Central frame of a toy camera tank; it holds a tilting camera pod and frames a separate deck. Datum: x from the middle, y rearward, z up from the floor.

- Upper shell: slot 45.5 mm wide at z = 48.5, opening upward by 0.6° a side. A bridge across it, top at z = 79, runs from y = -24 to 44.
- Lower shell: below z = 48.5 the slot runs on through both its ends as a half round of 22.75 mm radius.
- Deck: up to 38.2 mm wide. Its screw bosses stand over x = ±7.25 at y = -19, 18 and 62.
- Pod: 37.9 mm over its collars, lowered in from above. It tilts 0 to 25° up about y = -47, z = 54 on 8 mm trunnions fitted from outside.
- Pod stops: level, the underside of its lens barrel is at z = 42.6, 27.5 mm ahead of the axis. Its back's top edge lies 27.2 mm above and 7.6 mm behind the axis.
- Friction rings of 1.5 mm cord bear on the outside, backed at x = ±22.
- Chromed tail nozzle: axis at z = 68.5; 27.2 mm across from y = 76 to 77.2, then narrowing in a shallow arc to 23 mm at y = 86.5.
- Load: a hand leaning with 50 N at y = -35.
- 100,000 a year, indoor use.

The pod comes in from above, so the spine is an open frame: two cheeks 38 mm apart with a raised rim round the deck. It is injection-moulded in ABS and drawn upward. Only the two 8.2 mm trunnion holes need side cores.

The cheeks are 1.7 mm thick. At the pivot their outer faces stand at x = 20.75, which leaves 1.25 mm for the 1.5 mm ring, a squeeze of 17%. Inside, the pod has about 0.1 mm of play a side.

A wall at the chin ends at z = 42.6 and catches the lens barrel when level. A second wall, at y = -28.6, meets the pod's back at 25°.

Three cross bridges, 2 mm thick, lie under the deck's bosses. Two of them rest on the shell at z = 79, so one set of screws clamps shell, spine and deck. A 50 N hand at y = -35 presses 11 mm ahead of the shell's bridge; the screws at y = 18 need hold only 50 × 11 / 42 = 13 N. A notch at the tail narrows with the nozzle and clears it by 0.3 mm below, but by only 0.1 mm at the sides: at y = 78.7 its half width is 13.4 mm and the nozzle's 13.3 mm. Moulding scatter can use that up and let the chrome rub, so the notch's radius must grow by 0.4 mm along its whole length before the spine is made; that leaves 0.5 mm at the sides.

CAD program (CadQuery, mm):

```python
"""Spine."""

import math
import cadquery as cq

SIDES = (-1, 1)
DRAFT = math.tan(math.radians(0.6))
WALL = 2
THIN = 1.6
ROOT_R = WALL / 4  # at the roots of ribs, bosses and steps; where two walls meet, the inside radius is half the wall
SCREW_HOLE = 2.9
FLOOR, SEAM = 12, 48.5
FENDER_X = 108.5
SPINE_X = 22.6
SIDE_LINES = [
    ((-86.5, SEAM), (-89, SEAM), (-94, SEAM), (-86, SEAM), 1),
    ((-85, 56.5), (-88, 60), (-93, 61), (-85.5, 62), 1),
    ((-81, 64.5), (-84.5, 72.5), (-89.5, 74.5), (-82.5, 75), 1),
    ((-75, 71), (-78, 84.5), (-82, 87.5), (-76, 86), 1),
    ((-66.5, 75.5), (-67.5, 94), (-70, 98), (-66.5, 93.5), 1),
    ((-55, 77.5), (-53, 99.5), (-54, 104), (-54, 98), 1.05),
    ((-38, 78), (-35, 100.5), (-35, 105), (-35, 99.5), 1.1),
    ((-15, 78.3), (-13, 98), (-13, 102.5), (-13, 97.5), 1.2),
    ((10, 78.5), (10, 93), (10, 98.5), (10, 93.5), 1.4),
    ((35, 78.5), (34, 86), (35, 92.5), (35, 87.5), 2),
    ((56, 78.2), (55, 80.5), (57, 86.5), (56, 82), 3),
    ((67, 76.5), (67, 77), (71, 82), (69, 77.5), 3),
    ((76, 71.5), (76.5, 72), (81, 76.5), (78, 72), 2),
    ((82, 64), (83.5, 64.5), (88.5, 68.5), (83.3, 65), 1),
    ((85.3, 56.5), (87.5, 56.5), (92.5, 59), (85.5, 57), 1),
    ((86.5, SEAM), (89, SEAM), (94, SEAM), (86, SEAM), 1),
]
TUB_LINE = [(86.5, SEAM), (85.7, 37), (83, 27), (77, 19), (67, 13.7), (52, FLOOR)]  # the same at both ends
RIM_WALL = 1.7
CHEEK_X = 19
TROUGH_Y = (-24, 44)
TROUGH_Z = 79
DECK_SCREWS = [(s * 7.25, y) for y in (-19, 18) for s in SIDES]
TAIL_SCREWS = [(s * 7.25, 62) for s in SIDES]
TAIL_Z = 70
BEZEL_Y = -61.5
SEAM_WIDE = 0.6
SEAM_DEEP = 0.35
NOZZLE_Y = 76
NOZZLE_Z = 68.5
NOZZLE_R = 13.6
CHIN_WALL_Y = -74.5
PIVOT_Y = -47
PIVOT_Z = 54
TILT_MOST = 25
POD_R = 27
POD_BACK = -6
HOOD_Z = 35.5
LENS_R = 11.3
TRUNNION_D = 8


def across(points, x0, x1):
    """A polygon of (y, z) drawn from x0 to x1."""
    return cq.Workplane("YZ", origin=(x0, 0, 0)).polyline(points).close().extrude(x1 - x0)


def u_wire(half, y, z=SEAM, top=130):
    """A U across y: round below z, and opening by the draft above it."""
    wide = half + (top - z) * DRAFT
    return (
        cq.Workplane("XZ", origin=(0, y, 0))
        .moveTo(-half, z)
        .threePointArc((0, z - half), (half, z))
        .lineTo(wide, top)
        .lineTo(-wide, top)
        .close()
    )


def u_prism(half, y0=-130, y1=130):
    return u_wire(half, y0).extrude(y0 - y1)


def inset(line, depth):
    """A side line, front to rear over the top, moved inward by depth; its ends stay level."""
    out = []
    for k, (y, z) in enumerate(line):
        if k in (0, len(line) - 1):
            out.append((y - math.copysign(depth, y), z))
            continue
        here = cq.Vector(y, z)
        way = (here - cq.Vector(*line[k - 1])).normalized() + (cq.Vector(*line[k + 1]) - here).normalized()
        out.append((y + depth * way.y / way.Length, z - depth * way.x / way.Length))
    return out


def swell(x):
    """Share of the shoulder's height at x."""
    return (FENDER_X - math.hypot(x, 4)) / (FENDER_X - SPINE_X)


KNOTS = [0]
for a, b in zip(SIDE_LINES, SIDE_LINES[1:]):
    KNOTS.append(KNOTS[-1] + math.dist(a[1], b[1]))


def side_curve(x, line, lean=0.035):
    return cq.Workplane("YZ", origin=(x, 0, 0)).spline(
        line, tangents=[(lean, 1), (lean, -1)], parameters=KNOTS, scale=False
    )


TUB_CURVE = cq.Edge.makeSpline([cq.Vector(*p) for p in TUB_LINE], [cq.Vector(-0.035, -1), cq.Vector(-1, 0)])


def tub_point(x, step):
    """(y, z) on the rim at the rear end of the lower shell at x."""
    point = TUB_CURVE.positionAt(step)
    fender, shoulder, rim = (SIDE_LINES[-1][k][0] for k in range(3))
    below = SEAM - point.y
    y = point.x + swell(x) * (shoulder - fender) * (1 - below / (SEAM - FLOOR))
    return y + rim - shoulder + (below / 17) ** 2, point.y


def ledge_prism(depth, half=40):
    """All that lies under the spine's deck line, or depth under it."""
    line = inset([row[3] for row in SIDE_LINES], depth)
    (y0, z0), (y1, z1) = line[0], line[-1]
    return (
        side_curve(-half, line, 0.02)
        .lineTo(y1 + 0.6, z1 - 35)
        .lineTo(y0 - 0.6, z0 - 35)
        .close()
        .extrude(2 * half)
    )


def rim_prism(half=35):
    """All that lies within the spine's rim as seen from the side."""
    line = [row[2] for row in SIDE_LINES]
    (y0, z0), (y1, z1) = (tub_point(SPINE_X, step) for step in (0.2, 0.42))
    return (
        side_curve(-half, line)
        .threePointArc((y0, z0), (y1, z1))
        .lineTo(-y1, z1)
        .threePointArc((-y0, z0), line[0])
        .close()
        .extrude(2 * half)
    )


def nozzle_notch():
    front = u_wire(NOZZLE_R + 0.5, NOZZLE_Y - 1, NOZZLE_Z).val()
    rear = u_wire(NOZZLE_R - 2, NOZZLE_Y + 13, NOZZLE_Z + 0.2).val()
    return cq.Workplane(obj=cq.Solid.makeLoft([front, rear], True))


CHIN_TOP = PIVOT_Z - LENS_R - (HOOD_Z + CHIN_WALL_Y - PIVOT_Y) * DRAFT  # the lens barrel stops on it when level
STOP_Y = PIVOT_Y + (POD_R + 0.2) * math.sin(math.radians(TILT_MOST)) + (THIN - POD_BACK) * math.cos(math.radians(TILT_MOST))
STOP_Z = 72
CHIN_BACK = [(CHIN_WALL_Y + RIM_WALL - 0.4, 20), (CHIN_WALL_Y + RIM_WALL, 44)]
STOP_BACK = [(STOP_Y - 0.05, STOP_Z), (STOP_Y + WALL - 0.1, STOP_Z), (STOP_Y + WALL, TROUGH_Z)]
CHEEK_SIDE = [(-90, 20), *CHIN_BACK, (-36, 44), *STOP_BACK, (TROUGH_Y[1] + 2, TROUGH_Z), (52, TAIL_Z), (68.5, TAIL_Z), (73, 77), (73, 110), (-90, 110)]


def rim_seam():
    half, more = SEAM_WIDE / 2, 20 * DRAFT
    groove = [(BEZEL_Y - half, 90), (BEZEL_Y + half, 90), (BEZEL_Y + half + more, 110), (BEZEL_Y - half - more, 110)]
    return u_prism(SPINE_X - RIM_WALL + SEAM_DEEP).intersect(across(groove, -30, 30))


def cheek_root(edge):
    """Whether the edge is a curved one that starts where the cheeks meet the deck at the front seam."""
    corner = cq.Vector(CHEEK_X + RIM_WALL, SIDE_LINES[0][3][0] + WALL, SEAM)
    ends = (edge.startPoint(), edge.endPoint())
    return edge.geomType() != "LINE" and any((cq.Vector(abs(p.x), p.y, p.z) - corner).Length < 0.1 for p in ends)


# within the rim
well = (
    u_prism(SPINE_X - RIM_WALL)
    .cut(ledge_prism(0))
    .edges()
    .filter(lambda e: e.geomType() != "LINE" and abs(e.Center().y) < 100)
    .fillet(ROOT_R)
)

cheeks = u_prism(CHEEK_X + RIM_WALL).intersect(across(CHEEK_SIDE, -30, 30)).intersect(ledge_prism(WALL / 2))
spine = (
    rim_prism()
    .intersect(u_prism(SPINE_X))
    .cut(ledge_prism(WALL))
    .cut(well)
    .union(cheeks)
    .edges()
    .filter(cheek_root)
    .fillet(RIM_WALL / 2)
    .cut(u_prism(CHEEK_X, y1=NOZZLE_Y + 0.2))
    .cut(nozzle_notch())
    .cut(rim_seam().cut(ledge_prism(-0.3)))
)

# Wall behind the chin, the pod's upper stop, and three bridges that the deck's screws pass
lean = 0.4 * (CHIN_TOP - 20) / 24
chin_wall = [(CHIN_WALL_Y - lean, 20), CHIN_BACK[0], (CHIN_BACK[0][0] + lean, CHIN_TOP), (CHIN_WALL_Y, CHIN_TOP)]
spine = (
    spine.union(across(chin_wall, -30, 30).intersect(u_prism(CHEEK_X + 0.8)))
    .edges()
    .filter(lambda e: e.geomType() != "LINE" and abs(e.Center().y - CHIN_WALL_Y) < 0.5)
    .fillet(RIM_WALL / 2)
)
stop = (
    across(
        [*STOP_BACK, (TROUGH_Y[0], TROUGH_Z), (TROUGH_Y[0], TROUGH_Z + WALL), (STOP_Y + 0.05, TROUGH_Z + WALL)],
        -CHEEK_X - 1,
        CHEEK_X + 1,
    )
    .edges(cq.selectors.NearestToPointSelector((0, STOP_Y + WALL, TROUGH_Z)))
    .fillet(WALL / 2)
)
spine = spine.union(stop)
for screws, z in ((DECK_SCREWS, TROUGH_Z), (TAIL_SCREWS, TAIL_Z)):
    bridges = (
        cq.Workplane("XY", origin=(0, 0, z))
        .pushPoints([(0, y) for _, y in screws[::2]])
        .rect(2 * (CHEEK_X + 1), 12)
        .extrude(WALL)
    )
    holes = cq.Workplane("XY", origin=(0, 0, z - 1)).pushPoints(screws).circle(SCREW_HOLE / 2).extrude(4)
    spine = (
        spine.union(bridges)
        .edges("|Y")
        .filter(lambda e: abs(e.Center().z - z - WALL) < 0.01)
        .fillet(ROOT_R)
        .cut(holes)
    )
trunnions = cq.Workplane("YZ", origin=(-30, PIVOT_Y, PIVOT_Z)).circle(TRUNNION_D / 2 + 0.1).extrude(60)
spine = spine.cut(trunnions)

result = spine
```
